This part closes the head of a hand-held pipette and guides its thumb plunger. Take the body's rim as zero, up positive.
- **Body:** the opening is 37 × 43.5 mm with a seat at −2 mm and a groove 0.25 mm deep round it at about −1.2 mm.
- **Setting wheel:** 33 mm across at +0.4 mm, 28 mm at +6.1 mm, with a 15.4 mm bore. It needs a bearing, and a finger must reach its front. Its number sits 12 mm behind the axis.
- **Plunger stem:** 11.5 mm, moves down 8.5 mm. Two keys, front and back, are 2.4 mm wide and 6 mm high and reach 7.3 mm from the axis. At rest their tops must stop at +6.5 mm, against 3.4 N of spring.

The stem must not turn. It gets isopropanol wipes. 15,000 a year.

One ABS moulding can be lid, wheel bearing and plunger guide together. A hub 15 mm across hangs from the ceiling to carry the wheel. Its bore leaves 0.2 mm a side round the 11.5 mm stem at the top and opens slightly downward for draft.

Two keyways, 2.7 mm wide, run down the hub and stop the stem from turning. They end at the ceiling, +6.5 mm, which is where the keys must stop. The hub reaches down to −7 mm, so 5 mm of each key is still guided at the bottom of the stroke.

The front is cut away for the finger, but only above the rim. Below it the skirt stays a closed hoop, because the ends of an open one would give inward and let go. A bead 0.25 mm high round the skirt snaps into the body's groove. The ceiling is 1.5 mm thick, and a 4 mm square window in it shows the number.

The skirt is thinner, 1.2 mm, to keep the wheel off the wall. With a 1.5 mm skirt, the wall's inside on both flanks behind the axis would be 16.58 mm from the axis at +0.4 mm, only 0.08 mm clear of the wheel's edge, but the wheel has 0.2 mm of play on the hub and would rub. The 0.3 mm a side taken from the inside at the skirt and rim tapers to nothing at the ceiling. It leaves 0.38 mm round the wheel's edge. The wall is thinnest just above the rim, about 1 mm, where the outside slopes in, and grows to about 1.5 mm at the ceiling.

The part in CadQuery (millimetres):

```python
"""Head cap. Z runs up from the pipette's foot, so the body's rim, zero in the brief, is at BODY_TOP; -Y is the front."""

import math
import cadquery as cq

DRAFT = 0.5
PLAY, RUN = 0.15, 0.2
HEAD = (21, 22, 20, 28.5, 11.5)
CAP_BASE = (18.5, 18.5, 18, 25, 9)
CAP_TOP = (16, 16, 15.5, 21.5, 6.5)
BODY_TOP = 165
CAP_SEAT, CAP_CEILING, CAP_Z, CAP_WALL, CAP_OPENING = 163, 171.5, 173, 1.5, (-11.5, -10.3)
CAP_SKIRT = 1.2  # thinner than the ceiling, so that the wheel clears the rear flanks
CAP_BEAD = {CAP_SEAT: -0.1, 163.6: 0.25, 163.9: 0.25, 164.1: 0, BODY_TOP: 0}
HUB_D, HUB_Z = 15, 158
NUMBER_Y, NUMBER_W = 12, 4
STEM_D = 11.5
KEY_W = 2.4


def grown(size, by):
    return tuple(v + by for v in size)


def outline(size, z=0):
    """Two front corners and a round back, joined by tangents."""
    half, front, corner, back, back_r = size
    a, b = cq.Vector(half - corner, corner - front), cq.Vector(0, back - back_r)
    turn = math.atan2((b - a).y, (b - a).x) - math.acos((corner - back_r) / (b - a).Length)
    out = cq.Vector(math.cos(turn), math.sin(turn))
    p, q = a + out * corner, b + out * back_r
    middle = (turn - math.pi / 2) / 2
    m = a + cq.Vector(math.cos(middle), math.sin(middle)) * corner
    return (
        cq.Workplane("XY", origin=(0, 0, z))
        .moveTo(-a.x, -front)
        .lineTo(a.x, -front)
        .threePointArc((m.x, m.y), (p.x, p.y))
        .lineTo(q.x, q.y)
        .threePointArc((0, back), (-q.x, q.y))
        .lineTo(-p.x, p.y)
        .threePointArc((-m.x, m.y), (-a.x, -front))
        .close()
        .val()
    )


def turned(*points):
    """A solid of revolution about Z from (radius, z) points."""
    return cq.Workplane("XZ").polyline(points).close().revolve(360, (0, 0, 0), (0, 1, 0))


def cap_front():
    """The cap's opening for the wheel; the skirt runs on under it as a closed hoop."""
    (low, high), far = CAP_OPENING, -2 * HEAD[1]
    return (
        cq.Workplane("YZ")
        .polyline([(far, BODY_TOP), (low, BODY_TOP), (high, CAP_Z), (high, CAP_Z + 1), (far, CAP_Z + 1)])
        .close()
        .extrude(-far, both=True)
    )


def cap_room():
    """The cap's inside"""
    room = cq.Solid.makeLoft(
        [
            outline(grown(CAP_BASE, -CAP_SKIRT), CAP_SEAT),
            outline(grown(CAP_BASE, -CAP_SKIRT - 0.05), BODY_TOP + 0.5),
            outline(grown(CAP_TOP, -1.1), CAP_CEILING),
        ],
        True,
    )
    return cq.Workplane(obj=room).edges(">Z").fillet(1.2)


r = STEM_D / 2
shell = cq.Solid.makeLoft(
    [*(outline(grown(CAP_BASE, bead), z) for z, bead in CAP_BEAD.items()), outline(CAP_TOP, CAP_Z)], True
)
cap = cq.Workplane(obj=shell).edges(">Z").fillet(2).cut(cap_room()).cut(cap_front())

# Hub on which the wheel turns, with two keyways for the stem
cap = cap.union(turned((0, HUB_Z), (HUB_D / 2 - 0.15, HUB_Z), (HUB_D / 2, CAP_CEILING), (0, CAP_CEILING)))
cap = cap.cut(turned((0, HUB_Z), (r + RUN + 0.15, HUB_Z), (r + RUN, CAP_Z), (0, CAP_Z)))
key_top = KEY_W / 2 + PLAY
key_bottom = key_top + (CAP_CEILING - HUB_Z) * math.tan(math.radians(DRAFT))
keyways = (
    cq.Workplane("XZ")
    .polyline([(-key_bottom, HUB_Z), (key_bottom, HUB_Z), (key_top, CAP_CEILING), (-key_top, CAP_CEILING)])
    .close()
    .extrude((HUB_D + 1) / 2, both=True)
)
cap = cap.cut(keyways)

# Window for the wheel's number
window = (
    cq.Workplane("XY", origin=(0, NUMBER_Y, CAP_Z - CAP_WALL))
    .box(NUMBER_W, NUMBER_W, CAP_WALL, centered=(True, True, False))
    .edges("|Z")
    .fillet(1)
)
cap = cap.cut(window)

result = cap
```
